This plate is the armoured underside of a 1,361 g combat robot, and ties its rim, core and roller axles together; two are needed a year. From the robot's axis, with angles mirrored left and right, it registers in a rim of 95.2 mm radius with 2.8 mm half-round keys on a 95.3 mm radius at 4.3, 41, 78.5, -7.7, -45 and -82.5°. M2.5 countersunk screws, heads 4.7 mm, enter at radius 92 (8.3, 26, 56.2, 73.8, -12.5, -30.2, -60.3, -77.7°), radius 80 (0, 23.3, 59, 90, -27.3, -63, -90°), radius 54 (41, -45.2°) and x ±54.4 and ±65.2, y 20.6 and -28.6. The inserts in the printed parts scatter by up to 0.3 mm. Walking units of 26 x 41 mm pass through at (±59.8, -4), 6 mm skid stems at (±23, 77.5), and a battery hatch of 61.4 x 44.7 mm at (0, 46.35), with 4 mm ears round (±11, 72) and (±7, 20.7). Motors at radius 71 (41, -45.2°) need air. A hit puts about 280 N sideways on one axle's foot.

The plate needs strength in its own plane at little mass, so it is 1.5 mm 7075-T6, laser-cut, drilled, tumbled and painted. The scalloped edge, 0.2 mm inside the rim, keys the two together, so that the screws aren't the only path for a sideways hit.

All 40 screw holes are 3.1 mm, which lets every M2.5 screw find its thread: 28 go into inserts in the printed parts, and the 12 at radius 80 into the axles' tapped feet. Their countersinks are only as wide as the heads, since sinking the heads fully would leave only 0.3 mm of land; the heads stand 0.4 mm proud.

The openings for the walking units leave 0.6 mm all round, and the hatch has 0.2 mm. A 26 mm hole under each motor lets air through. Seven more windows, with 4 mm corners, lie where nothing is fastened. They remove about 4,390 mm², which saves 4,390 × 1.5 × 0.0028 = 18 g. The core's floor closes them.

The part in CadQuery (millimetres):

```python
"""Bottom plate."""

import math
import cadquery as cq


def polar(r, angle):
    return r * math.cos(math.radians(angle)), r * math.sin(math.radians(angle))


def both_sides(angles):
    """Angles of the right half and their mirror images, anticlockwise from the right drive unit."""
    return sorted({round(b % 360, 1) for a in angles for b in (a, 180 - a)})


def mirrored(*places):
    return [(side * x, y) for x, y in places for side in (1, -1)]


PLATE_T = 1.5
PLATE_R = 95
GAP = 0.2  # round printed and inlaid pieces
SCALLOP_R, SCALLOP_CIRCLE_R = 3, 95.3
SCALLOP_ANGLES = both_sides([4.3, 41, 78.5, -7.7, -45, -82.5])
RIM_SCREW_R = 92
RIM_SCREW_ANGLES = both_sides([0, 8.3, 26, 31.3, 51, 56.2, 73.8, 90, -12.5, -30.2, -35.5, -55, -60.3, -77.7, -90])
SCREW_HEAD = 4.7
PLATE_HOLE = 3.1  # ISO 273 coarse: every screw finds its insert or axle, and the heads then draw the nylon true
MOUNT_CIRCLE_R = 80
MOUNT_ANGLES = both_sides([0, 23.3, 59, 90, -27.3, -63, -90])
MOUNTS = [polar(MOUNT_CIRCLE_R, a) for a in MOUNT_ANGLES]
AXIAL_ANGLES = both_sides([15.5, 66.5, -20, -70.7])
LOWER_RIM_SCREWS = [polar(RIM_SCREW_R, a) for a in RIM_SCREW_ANGLES if any(abs(a - roller) < 11 for roller in AXIAL_ANGLES)]  # one on either side of each axial roller, which the rim carries
MOTOR_CIRCLE_R = 71  # with new tyres
MOTOR_ANGLES = both_sides([41, -45.2])
MOTORS = [polar(MOTOR_CIRCLE_R, a) for a in MOTOR_ANGLES]
HEEL_SCREW_AT = 17
DRIVE_X = 46.8
DRIVE_Y = -4
BLOCK_L = 41
BLOCK_T = 4
FEET = 4
FOOT_PITCH = 4.5
DRIVE_W = 2 * BLOCK_T + FEET * FOOT_PITCH
FRAME_SCREWS = mirrored(*[(DRIVE_X + DRIVE_W / 2 + x, DRIVE_Y + y) for x in (5.4, -5.4) for y in (24.6, -24.6)])  # into the frames' legs, from below
GRILLE_Y = -46.5
PLATE_WINDOWS = [((0, GRILLE_Y), 22, 40), *[(place, *size) for centre, size in (((20, -4), (32, 38)), ((24, GRILLE_Y), (18, 22)), ((18, -78), (19, 10))) for place in mirrored(centre)]]  # in the bottom plate; the core's floor closes them
VENT_HOLE_D = 26  # in plate and floor, under each weapon motor
PACK_Y = 53
BAY_L = 61.4
BAY_Y0 = 24
BAY_Y1 = 68.7
HATCH_SCREWS = mirrored((11, 72), (7, 20.7))  # unlike pairs: the hatch fits one way only
HATCH_EAR_R = 4
SKIDS = mirrored((23, 77.5))  # at the pack's end only: the feet always bear nine tenths of the weight
SKID_STEM_D = 6

HEEL_SCREWS = [polar(MOTOR_CIRCLE_R - HEEL_SCREW_AT, a) for a in MOTOR_ANGLES]
WELLS = mirrored((DRIVE_X + DRIVE_W / 2, DRIVE_Y))
BOTTOM_SCREWS = LOWER_RIM_SCREWS + FRAME_SCREWS + HEEL_SCREWS


def discs(places, d):
    return cq.Workplane("XY").pushPoints(places).circle(d / 2).extrude(PLATE_T)


def rounded_block(place, wide, long, r):
    return cq.Workplane("XY").center(*place).rect(wide, long).extrude(PLATE_T).edges("|Z").fillet(r)


def scalloped_disc():
    """The scalloped edge by which a plate keys into its rim."""

    def is_corner(edge):
        c = edge.Center()
        return abs(math.hypot(c.x, c.y) - PLATE_R) < 1e-3 and abs(c.y) > 1  # not the disc's seam, at y = 0

    scallops = discs([polar(SCALLOP_CIRCLE_R, a) for a in SCALLOP_ANGLES], 2 * SCALLOP_R)
    return (
        cq.Workplane("XY")
        .circle(PLATE_R)
        .extrude(PLATE_T)
        .cut(scallops)
        .edges("|Z")
        .filter(is_corner)
        .fillet(1.2)
    )


def hatch(grow=0):
    y0, y1 = BAY_Y0 - grow, BAY_Y1 + grow
    ears = (
        cq.Workplane("XY")
        .pushPoints([(x, y + math.copysign(HATCH_EAR_R, PACK_Y - y)) for x, y in HATCH_SCREWS])
        .slot2D(2 * HATCH_EAR_R + 2 * (HATCH_EAR_R + grow), 2 * (HATCH_EAR_R + grow), 90)
        .extrude(PLATE_T)
    )
    # every kink of the outline lies on the bay's two long sides
    return (
        cq.Workplane("XY")
        .center(0, (y0 + y1) / 2)
        .rect(BAY_L + 2 * grow, y1 - y0)
        .extrude(PLATE_T)
        .union(ears)
        .edges("|Z")
        .filter(lambda e: min(abs(e.Center().y - y0), abs(e.Center().y - y1)) < 1e-3)
        .fillet(1.5)
    )


plate = scalloped_disc().cut(hatch(GAP))
for place in WELLS:
    plate = plate.cut(rounded_block(place, DRIVE_W + 1.2, BLOCK_L + 1.2, 1.2))
plate = plate.cut(discs(MOTORS, VENT_HOLE_D))
for place, wide, long in PLATE_WINDOWS:
    plate = plate.cut(rounded_block(place, wide, long, 4))
plate = plate.cut(discs(SKIDS, SKID_STEM_D + GAP))

# seen from below, y runs the other way
result = (
    plate.faces("<Z")
    .workplane(origin=(0, 0, 0))
    .pushPoints([(x, -y) for x, y in BOTTOM_SCREWS + MOUNTS])
    .cskHole(PLATE_HOLE, SCREW_HEAD, 90)
)
```
